- Ties a drone's springy landing strut to a cross tube and a tie rod.
- Datum: where strut and cross-tube axes meet; distances inward are level.
- Strut: 25 mm, leaning 23° outward as it goes down, at full diameter to 55 mm below the datum along its axis. A 4.1 mm fore-and-aft hole lies 18 mm below the datum. It must be replaceable.
- Cross tube: 22 mm, level, ends 21.5 mm inward; 4.1 mm fore-and-aft hole 31 mm inward.
- Tie rod: 12 mm, level, 36 mm lower, ends 4.5 mm inward; 5.1 mm hole 17 mm inward.
- The battery box begins 92.6 mm inward.
- A hard landing puts 650 N m into the strut just below the node, and pulls the tie rod with an estimated 7.7 kN.
- Outdoors. Make 240 a year.

The strut wants to turn the node, and the two level tubes resist as a couple. I make sleeve and both stubs one piece, milled from 6061, so no weld sits where the bending is worst.

The sleeve is 30 mm square, rounded at the back, and reaches 30 mm above and 50 mm below the datum. Its bore is 25.1 mm, and a bolt hole matches the strut's, so a bent strut slides out.

The cross tube sits 19.5 mm deep in its stub, and about 2.5 mm of metal is left between its bore and the strut's. The tie rod sits 23.5 mm deep. Both are bonded and pinned. The 5 mm tie pin can carry the whole pull without adhesive: 7,700 / (2 x 19.6) = 196 MPa of shear, about 86 MPa on the node round it and 385 MPa on the rod's 2 mm walls, which 7075 can bear.

The profile is cut from both sides. The level bores are made on an angle plate at 23°.

CAD program (build123d, mm):

```python
"""Leg node. A sleeve with stubs for the cross tube and the tie rod. The strut is only bolted in it, and can be changed.

The origin is the datum. z runs up along the strut, so it leans 23 degrees from upright; x points outward.
"""

import math
from functools import cache
from build123d import *

LEAD_IN = 0.5
PLAY = 0.1  # on the diameter, of the strut, its bolt and the two tubes in their holes
DOWEL_D, TIGHT = 4, 0.02  # a dowel's hole is reamed this much under size
CAP_FILLET = 4.2
LEG_D = 22
SPLAY = 23
STRUT_D = 25
SIN, COS, TAN = (f(math.radians(SPLAY)) for f in (math.sin, math.cos, math.tan))
BOSS_D = 30
SLEEVE_ROUND = 12  # on the back of the sleeve
TIE_DROP = 36
TIE_D = 12
TIE_PIN_D = 5  # it bears the tie rod's pull in a hard landing without the glue
NODE_UP, NODE_DOWN, NODE_PIN_Z, NODE_WEB = 30, 50, -18, 3
CROSS_FACE, CROSS_SEAT, CROSS_PIN, TIE_FACE, TIE_SEAT, TIE_PIN = 41, 21, 31, 28, 4, 17  # inward from the strut's axis at the cross tube
X, Y, Z = Vector(1, 0, 0), Vector(0, 1, 0), Vector(0, 0, 1)


def facing(point, way):
    """A place whose z axis points that way."""
    return Location(Plane(point, z_dir=way))


def turned(profile):
    """The solid of revolution of (diameter, z) points about z."""
    with BuildPart() as body:
        with BuildSketch(Plane.XZ):
            Polygon(*[(d / 2, z) for d, z in profile], align=None)
        revolve(axis=Axis.Z)
    return body.part


@cache
def bore(d, depth, lead=LEAD_IN):
    """A flat-bottomed bore down from z = 0, with its lead-in."""
    return turned([(0, 0), (d + 2 * lead, 0), (d, -lead), (d, -depth), (0, -depth)])


LEVEL = Rot(0, SPLAY, 0)  # level axes, seen from a fitting


def level(x, z):
    """A point given level and upright, in a fitting's x and z."""
    return x * COS + z * SIN, z * COS - x * SIN


with BuildPart() as node:
    with BuildSketch(Plane.XZ) as profile:
        with Locations((0, -NODE_DOWN)):
            Rectangle(BOSS_D, NODE_UP + NODE_DOWN, align=(Align.CENTER, Align.MIN))
        for drop, d, face in ((0, LEG_D, CROSS_FACE), (TIE_DROP, TIE_D, TIE_FACE)):
            half = d / 2 + NODE_WEB
            Polygon(*[level(x, z - drop) for x, z in ((-face, half), (-face, -half), ((drop + half) * TAN, -half), ((drop - half) * TAN, half))], align=None)
        fillet([v for v in profile.vertices() if abs(v.X + BOSS_D / 2) < 0.01 and 1 - NODE_DOWN < v.Y < NODE_UP - 1], CAP_FILLET)
    extrude(amount=BOSS_D / 2, both=True)
    with BuildSketch():
        Rectangle(BOSS_D, BOSS_D, align=(Align.MIN, Align.CENTER))
        RectangleRounded(BOSS_D, BOSS_D, SLEEVE_ROUND, mode=Mode.SUBTRACT)
    extrude(amount=2 * NODE_DOWN, both=True, mode=Mode.SUBTRACT)
    with Locations(Z * NODE_UP):
        add(bore(STRUT_D + PLAY, NODE_UP + NODE_DOWN + 5), mode=Mode.SUBTRACT)
    for drop, d, face, seat in ((0, LEG_D, CROSS_FACE, CROSS_SEAT), (TIE_DROP, TIE_D, TIE_FACE, TIE_SEAT)):
        with Locations(LEVEL * facing((-face, 0, -drop), -X)):
            add(bore(d + PLAY, face - seat), mode=Mode.SUBTRACT)
    with Locations(facing(Z * NODE_PIN_Z, Y)):
        Hole((DOWEL_D + PLAY) / 2)
    for x, drop, d in ((CROSS_PIN, 0, DOWEL_D), (TIE_PIN, TIE_DROP, TIE_PIN_D)):
        with Locations(LEVEL * facing((-x, 0, -drop), Y)):
            Hole((d - TIGHT) / 2)

result = node.part
```
